A push-in fitting for 6 mm plastic air hose (5.9 to 6.1 mm) needs a part that lets the hose in by hand and then holds it against 120 N. It lies in an 8.8 mm bore against the end of a sleeve, 8 mm inside, which is the datum; on the inner side a collar supports it only outside 8.4 mm and leaves a conical room, 7.7 mm wide at 0.5 mm from the datum and 6.2 at 2.25. A release button with a 6.6 mm nose stands 0.1 mm past the datum, backs the part in a pull, and moves 0.7 mm inward to free the hose; 40,000 are wanted a year.

The part must spring open again and again, and bite, so I stamp it from hard stainless spring strip, 0.15 mm thick. The rim is 8.7 mm outside and 8.1 inside. It is narrow, so the whole ring can dish into the collar's room when the button pushes.

Eight teeth, 1.4 mm wide, bend inward at 58 degrees, away from the mouth. A hose going in spreads them; a hose pulled out digs them in. Their tips stand on a 5.5 mm circle, so they bite 0.2 mm a side into the thinnest hose. At 120 N it bears 120 / (8 x 1.4 x 0.2) = 54 MPa; a pull test must confirm the hold.

Straight tips would bite 0.2 mm in their middle but only 0.11 at their corners. Each is hollowed to a 1.5 mm radius in the flat, which follows the hose once the tooth is bent. The bend's inner radius is 0.6 mm, four thicknesses, so the hard strip doesn't crack. The ring isn't tumbled, which would blunt the tips.

CAD program (CadQuery, mm):

```python
"""Tooth ring. z = 0 is the rim's face on the collar; the datum, the sleeve's end, is at z = 0.15, and the mouth lies toward +z."""

import math
import cadquery as cq

EDGE = 0.3  # length of a tooth's flat root, which runs 0.1 into the rim
LOOSE = 0.2
CASSETTE_D = 8.8
TEETH, TOOTH_T, TOOTH_W, TOOTH_ROOT, TOOTH_CORNER_R = 8, 0.15, 1.4, 3.85, 0.1  # they must hold the 120 N of ISO 14743, which a pull test has to confirm
TOOTH_RING_D, TOOTH_RING_ID = CASSETTE_D - LOOSE / 2, 8.1
TOOTH_BEND_R, TOOTH_ANGLE = 0.6, 58  # a tooth's inner radius, and its angle to the ring
TOOTH_TIP_D, TOOTH_TIP_R = 5.5, 1.5  # the tips bite 0.2 a side into a hose of 5.9; each is hollowed so that, once bent, its edge follows the hose

TOOTH_L = (
    TOOTH_ROOT - TOOTH_TIP_D / 2 - (TOOTH_BEND_R + TOOTH_T) * math.sin(math.radians(TOOTH_ANGLE))
) / math.cos(math.radians(TOOTH_ANGLE))  # from the end of a tooth's bend to the middle of its tip


def bent_tooth():
    bend = (
        cq.Workplane("YZ", origin=(-TOOTH_ROOT, 0, 0))
        .moveTo(0, TOOTH_T / 2)
        .rect(TOOTH_W, TOOTH_T)
        .revolve(TOOTH_ANGLE, (0, -TOOTH_BEND_R, 0), (1, -TOOTH_BEND_R, 0))
    )
    corner = TOOTH_L + TOOTH_TIP_R - math.sqrt(TOOTH_TIP_R**2 - (TOOTH_W / 2) ** 2)
    blade = (
        cq.Workplane("XY")
        .moveTo(0, -TOOTH_W / 2)
        .lineTo(corner, -TOOTH_W / 2)
        .threePointArc((TOOTH_L, 0), (corner, TOOTH_W / 2))
        .lineTo(0, TOOTH_W / 2)
        .close()
        .extrude(TOOTH_T)
        .edges("|Z")
        .edges(">X")
        .fillet(TOOTH_CORNER_R)
        .translate((0, 0, TOOTH_BEND_R))
        .rotate((0, 0, 0), (0, 1, 0), TOOTH_ANGLE)
        .translate((-TOOTH_ROOT, 0, -TOOTH_BEND_R))
    )
    return bend.union(blade)


tooth = bent_tooth()
roots = (
    cq.Workplane("XY")
    .polarArray(TOOTH_ROOT + EDGE / 2, 0, 360, TEETH)
    .rect(EDGE, TOOTH_W)
    .extrude(TOOTH_T)
)
teeth = (
    cq.Workplane("XY")
    .circle(TOOTH_RING_D / 2)
    .circle(TOOTH_RING_ID / 2)
    .extrude(TOOTH_T)
    .union(roots)
    .edges("|Z")
    .filter(lambda e: abs(math.hypot(e.Center().x, e.Center().y) - TOOTH_RING_ID / 2) < 0.01)
    .fillet(TOOTH_CORNER_R)
)
for i in range(TEETH):
    teeth = teeth.union(tooth.rotate((0, 0, 0), (0, 0, 1), i * 360 / TEETH))

result = teeth
```
